- Snaps one tool of a folding cutlery set, knife or spoon, open and shut, and takes its push when open.
- Datum: tool's pivot; y toward the tail, x toward the spine.
- The tool's flats lie 3.7 mm from the pivot, both open and shut; between them its corners reach 5.6 mm.
- Hold the tool with about 0.25 N m, but let it open with under 15 N at 75 mm.
- Open, the tool's shoulder arrives at y = -4.58 (knife) or -4.68 (spoon) and pushes toward the tail with up to 520 N.
- Rivets of 2.5 mm at (17.3, 58) and (0, 94).
- The folded knife reaches x = 7 at y = 16.5, where it may rest, and its edge reaches x = 5.3 at y = 33 and 8.6 at y = 57. Keep 0.5 mm off the edge.
- Outer edge flush with the supplied spine outline.
- Tool thickness 1.5 mm, side play about 0.1 mm.
- Water and food acids.
- Two in each set: 200,000 a year.

Holding the tool takes about 70 N on its flat: 70 x 3.5 mm = 0.25 N m. The spring is a leaf that bends edgeways over the middle rivet, with the tail rivet as anchor. It is blanked bowed, 0.5 mm inward at the pivot and 0.55 mm at the tail, and is bent straight as it is fitted. At an estimated 68 N/mm that gives the 70 N.

The tool's corner lifts the pad another 1.9 mm, to about 200 N. The arm widens toward the rivet to spread the stress. At y = 33 it is 5.9 mm wide: 200 x 33 / (1.6 x 5.9² / 6) = 710 MPa. Full-hard 301 strip yields at 965 MPa or more and needs no quench, so the blank stays flat. Its 1.6 mm thickness gives the tool its side play.

The pad ends squarely at y = -4.5 as the open stop. The 0.08 mm or more to the shoulder lets the pad seat first. Both holes are drilled, since small punches suffer in strip of 44 HRC.

CAD program (OpenSCAD, mm):

```openscad
// Backspring.

$fn = 96;

SPRING_T = 1.6; // thicker than the tools by their side play
PIVOT = [0, 0];
TAIL = [0, 94]; // the tail rivet, the spring's anchor
MIDDLE = [17.3, 58]; // the springs' fulcrum
HOLE_D = 2.6;
BELLY = -9.7;
SPINE = 11.6;
FRONT = -7;
// Corners are [x, y, radius]
BODY = [[BELLY, FRONT, 9.5], [SPINE, FRONT, 9.5], [SPINE, 30, 75], [23.7, 62, 36], [15.7, 91, 22], [-3.5, 99, 6], [-7.7, 93, 5]];
GRIP_X = 3; // the handle's belly is cut back so far for a grip on the folded knife
GRIP = [[-6, 85, 5], [GRIP_X, 77, 12]];
LINER_BELLY = [[GRIP_X, 58, 30], [-7.5, 36, 30], [BELLY, 22, 30]];
FLAT = 3.7;
SHOULDER = 4.5;
// as blanked, the arms bow in so far at pivot and tail; less the holes' play, that is 1 mm at the pad
PRELOAD = 0.5;
REAR_PRELOAD = 0.55;
SPRING_X = 7;
OUTSIDE = 30; // beyond the spine
FRONT_ARM = [[OUTSIDE, -SHOULDER, 0], [FLAT, -SHOULDER, 0.5], [FLAT, SHOULDER, 1], [SPRING_X, 9, 3], [SPRING_X, 33, 70], [14.5, 63, 33]];
TAIL_BLOCK = [[11.5, 87, 10], [-20, 90.5, 0], [-20, 110, 0], [OUTSIDE, 110, 0]];
ARC_STEPS = $fn / 4; // per rounded corner, however large its radius

function unit(v) = v / norm(v);

// The points of one corner, rounded to radius r
function rounded(before, corner, after, r) =
    let (
        back = unit(before - corner),
        ahead = unit(after - corner),
        turn = atan2(cross(-back, ahead), -(back * ahead)),
        half = (180 - abs(turn)) / 2,
        inward = unit(back + ahead),
        centre = corner + inward * r / sin(half),
        middle = atan2(-inward.y, -inward.x)
    )
    r == 0 ? [corner] : [
        for (i = [0 : ARC_STEPS])
            let (a = middle + turn * (i / ARC_STEPS - 0.5))
            centre + r * [cos(a), sin(a)]
    ];

// A closed outline from corners, each rounded to its radius.
module outline(corners) {
    n = len(corners);
    points = [for (c = corners) [c.x, c.y]];
    polygon([
        for (i = [0 : n - 1])
            each rounded(points[(i + n - 1) % n], points[i], points[(i + 1) % n], corners[i].z)
    ]);
}

// Where a point of a fitted spring lies before its arms are bent back over the middle rivet.
function bowed(p) =
    let (
        front = p.y < MIDDLE.y,
        end = front ? PIVOT : TAIL,
        preload = front ? PRELOAD : REAR_PRELOAD,
        dx = p.x - MIDDLE.x,
        dy = p.y - MIDDLE.y,
        angle = preload / norm(end - MIDDLE) * dy / abs(end.y - MIDDLE.y) * 180 / PI
    )
    MIDDLE + [dx * cos(angle) - dy * sin(angle), dx * sin(angle) + dy * cos(angle)];

// The outline of the corners, as blanked.
module blank(corners) {
    outline([for (c = corners) concat(bowed(c), c.z)]);
}

holes = [MIDDLE, bowed(TAIL)];

// The strip of the handle's spine that lies outside an inner edge
linear_extrude(height = SPRING_T)
    difference() {
        intersection() {
            blank(concat(BODY, GRIP, LINER_BELLY));
            blank(concat(FRONT_ARM, TAIL_BLOCK));
        }
        for (p = holes)
            translate(p) circle(d = HOLE_D);
    }
```
